We need the corner uprights for a drone's battery cage, 400 a year, four per cage. Each stands between the floor and the lid, whose facing surfaces are 176.5 mm apart, and ties them to two thin walls that meet at the corner. Take the upright's axis as datum: both walls' inner faces lie 5 mm from it. Floor and lid each have one M3 screw on the axis. One wall has M3 screws 14 mm from each end of the post, the other 22 mm from each end. All screws are M3 x 8, through sheet of 1.5 to 2 mm.

On the inner sides the battery cases pass 6.5 mm from the axis. In a hard stop 26 kg of batteries push on one wall, about 200 N a screw. The rear wall is a door, opened at every battery change. Outdoors, in rain. I'd like one part for all four corners.

The walls lie 5 mm from the axis and the batteries 6.5 mm, so 10 mm square bar fits without any machining of its sides and leaves 1.5 mm to the batteries. I saw it to 176.5 mm from 6061-T6, drill and tap it in a jig, and anodise it against the rain.

Each end has an M3 thread 8 mm deep, drilled to 9.5 mm. The first cross hole starts 12.2 mm from the end, so the two don't meet. The cross holes at 14 and 22 mm are threaded right through, and the post is the same from either end.

An M3 x 8 screw through 1.5 mm sheet engages 6.5 mm of thread, ample for 200 N. The door's threads are used at every battery change, and in plain aluminium they would wear first. So the cross holes at 14 mm are drilled and tapped for M3 stainless wire inserts, which makes them 3.65 mm across the thread. The inserts are 6 mm long. They are wound in from one side after anodising, to 0.5 mm below the face, and their tangs are broken off. The screw reaches 6.5 mm into the post, so it engages the insert's whole 6 mm. That side faces the door or, on the front posts, the front wall, so one part serves all four corners.

The part in build123d (millimetres):

```python
"""Cage post."""

from build123d import *

PITCH = {3: 0.5, 4: 0.7, 5: 0.8, 6: 1, 8: 1.25}
CAGE_H = 180
PANEL_T = 1.5
FLOOR_T = 2
POST = 10
END_SCREW, SIDE_SCREW = 14, 22  # from the ends of a post
WALL_H = CAGE_H - FLOOR_T - PANEL_T
HIGH = (Align.CENTER, Align.CENTER, Align.MAX)


def seat(point, way):
    """Where a fastener bears on the work, its shank pointing along way."""
    return Plane(point, z_dir=-Vector(way)).location


def seats(points, way):
    return [seat(point, way) for point in points]


def posts(points, way, diameter, length, mode=Mode.ADD):
    with Locations(*seats(points, way)):
        Cylinder(diameter / 2, length, align=HIGH, mode=mode)


def holes(points, way, diameter, depth):
    posts(points, way, diameter, depth, Mode.SUBTRACT)


def tapped(points, way, size, depth):
    """Blind threads, drilled three pitches deeper."""
    holes(points, way, size, depth)
    holes(points, way, round(size - PITCH[size], 1), depth + 3 * PITCH[size])


POST_THREAD = 8
INSERT_TAP = 3.65  # across the thread that takes an M3 wire insert, 6 long, wound in from the side at the door or front wall

with BuildPart() as post:
    Box(POST, POST, WALL_H)
    for side in (1, -1):
        tapped([(0, 0, side * WALL_H / 2)], (0, 0, -side), 3, POST_THREAD)
        holes([(0, POST, side * (WALL_H / 2 - END_SCREW))], (0, -1, 0), INSERT_TAP, 2 * POST)
        holes([(POST, 0, side * (WALL_H / 2 - SIDE_SCREW))], (-1, 0, 0), 3, 2 * POST)

result = post.part
```
